A therapy chair's seat travels sideways on two rails, and this bed holds rails, ball screw and motor in line inside the platform; 60 are needed a year. From the bed's middle and the plane under the rails: the 15 mm wide, 620 mm long rails lie 68 mm to each side, with M4 screws every 60 mm; the screw's axis is central and 3 mm up; its three blocks stand 21 mm below that axis at -221, -181 and 286 mm, each on M5 screws at ±22 mm and 4 mm dowels at ±14 mm; M4 screws hold end switches at ±282 and ±308 mm, 38 mm to the rear, and cover posts at ±317 mm on the rail lines. Two beams support it 9 mm below the plane, with inner faces at ±75 mm and M6 threads at ±84 mm every 150 mm, the floor is 36 mm down, and a rail block loads it with 2.3 kN downward or 1.4 kN upward.

Rails and screw must run parallel, so I put all their seats on one piece and mill them, with their holes, in one set-up from aluminium plate. Separate brackets on a welded frame would each need aligning.

The section is a trough. Flanges 9 mm thick lie on the beams, and the 148 mm wide belly hangs between them with 1 mm to spare on each side. A channel 106 mm wide and 18 mm deep lets the screw blocks stand low between the rails. Its floor is 10 mm thick, enough for through M5 threads, and ends 8 mm above the room's floor.

Under each rail the metal is 28 mm deep, so the rails' M4 threads are blind and 9 mm long. A ridge 2 mm high locates the front rail. The rear rail is set from the carriage, because two fixed ridges could make the blocks bind. Ten 6.6 mm holes take the beam screws, and shims level the bed.

The part in FreeCAD (millimetres):

```python
"""Drive bed. x runs along the rails from the bed's middle, y to the rear; z = 0 is the room's floor, 36 mm below the plane under the rails."""

import FreeCAD as App
import Part
from FreeCAD import Vector

TRAVERSE, OVERRUN = 190, 8  # end switches stop the seat; it can run on by this much before anything meets
RAIL_Y = 68
RAIL_Z = 36
RAIL_W = 15
RAIL_PITCH = 60
RAIL_HOLES = 11
BEAM_TOP = 27
BED_L, BED_W, BED_LOW, BED_TOP, BED_BELLY, BED_CHANNEL, BED_RIDGE = 660, 180, 8, 18, 148, 106, (3, 2)
BED_SCREWS = [(x, y) for y in (-84, 84) for x in range(-300, 301, 150)]
CARRIAGE_L = 210
COVER_POST_X = 317
NUT_X = 25
NUT_L = 40
NUT_FLANGE = 10
NUT_HEADS = 5
SCREW_FROM = NUT_X - TRAVERSE - OVERRUN
SCREW_TO = NUT_X + NUT_L + NUT_FLANGE + NUT_HEADS + TRAVERSE + OVERRUN
END_SWITCH_X = TRAVERSE + CARRIAGE_L / 2
END_SWITCH_Y = 38
END_SWITCH_HOLES = 13
PEDESTAL_T = 16
PEDESTAL_HOLES = 22
PEDESTAL_DOWELS = 14
MOTOR_X = SCREW_FROM - 56
DOWEL_D = 4
DOWEL_L = 12
PITCH = {3: 0.5, 4: 0.7, 5: 0.8, 6: 1, 8: 1.25, 10: 1.5, 12: 1.5, 16: 1.5}
CORE = {3: 2.5, 4: 3.3, 5: 4.2, 6: 5, 8: 6.8, 10: 8.5, 12: 10.5, 16: 14.5}
CLEAR = {3: 3.4, 4: 4.5, 5: 5.5, 6: 6.6, 8: 9, 10: 11}
TIGHT = 0.02
SIGNS = [(1, 1), (-1, 1), (-1, -1), (1, -1)]


def corners(x, y, z=0):
    return [(a * x, b * y, z) for a, b in SIGNS]


def level(points, z):
    return [(x, y, z) for x, y in points]


def holes(shape, points, d, depth):
    """Holes in a face that looks up."""
    return shape.cut([Part.makeCylinder(d / 2, depth, Vector(x, y, z - depth)) for x, y, z in points])


def blind_threads(shape, points, m, depth):
    shape = holes(shape, points, m, depth)
    return holes(shape, points, CORE[m], depth + 2 * PITCH[m] + 0.5)


RAIL_XS = [(k - (RAIL_HOLES - 1) / 2) * RAIL_PITCH for k in range(RAIL_HOLES)]
PEDESTAL_XS = (SCREW_FROM - PEDESTAL_T / 2, SCREW_TO + PEDESTAL_T / 2, MOTOR_X + PEDESTAL_T / 2)
PEDESTAL_PINS = [(x, s * PEDESTAL_DOWELS) for x in PEDESTAL_XS for s in (-1, 1)]
END_SWITCH_SCREWS = [(a * END_SWITCH_X + b * END_SWITCH_HOLES, END_SWITCH_Y) for a in (-1, 1) for b in (-1, 1)]

ridge_y = -RAIL_Y - RAIL_W / 2  # the front rail lies against this ridge; the rear one is set from the carriage
ridge_w, ridge_h = BED_RIDGE
profile = [
    (-BED_W / 2, BEAM_TOP),
    (-BED_BELLY / 2, BEAM_TOP),
    (-BED_BELLY / 2, BED_LOW),
    (BED_BELLY / 2, BED_LOW),
    (BED_BELLY / 2, BEAM_TOP),
    (BED_W / 2, BEAM_TOP),
    (BED_W / 2, RAIL_Z),
    (BED_CHANNEL / 2, RAIL_Z),
    (BED_CHANNEL / 2, BED_TOP),
    (-BED_CHANNEL / 2, BED_TOP),
    (-BED_CHANNEL / 2, RAIL_Z),
    (ridge_y, RAIL_Z),
    (ridge_y, RAIL_Z + ridge_h),
    (ridge_y - ridge_w, RAIL_Z + ridge_h),
    (ridge_y - ridge_w, RAIL_Z),
    (-BED_W / 2, RAIL_Z),
]
outline = Part.makePolygon([Vector(-BED_L / 2, y, z) for y, z in profile + profile[:1]])
bed = Part.Face(outline).extrude(Vector(BED_L, 0, 0))

bed = blind_threads(bed, [(x, s * RAIL_Y, RAIL_Z) for s in (-1, 1) for x in RAIL_XS], 4, 9)
bed = blind_threads(bed, corners(COVER_POST_X, RAIL_Y, RAIL_Z), 4, 12)
bed = holes(bed, level(BED_SCREWS, RAIL_Z), CLEAR[6], RAIL_Z - BEAM_TOP)
bed = holes(bed, [(x, s * PEDESTAL_HOLES, BED_TOP) for x in PEDESTAL_XS for s in (-1, 1)], 5, BED_TOP - BED_LOW)
bed = holes(bed, level(END_SWITCH_SCREWS, BED_TOP), 4, BED_TOP - BED_LOW)
bed = holes(bed, level(PEDESTAL_PINS, BED_TOP), DOWEL_D - TIGHT, DOWEL_L / 2)

result = bed
Part.show(result)
```
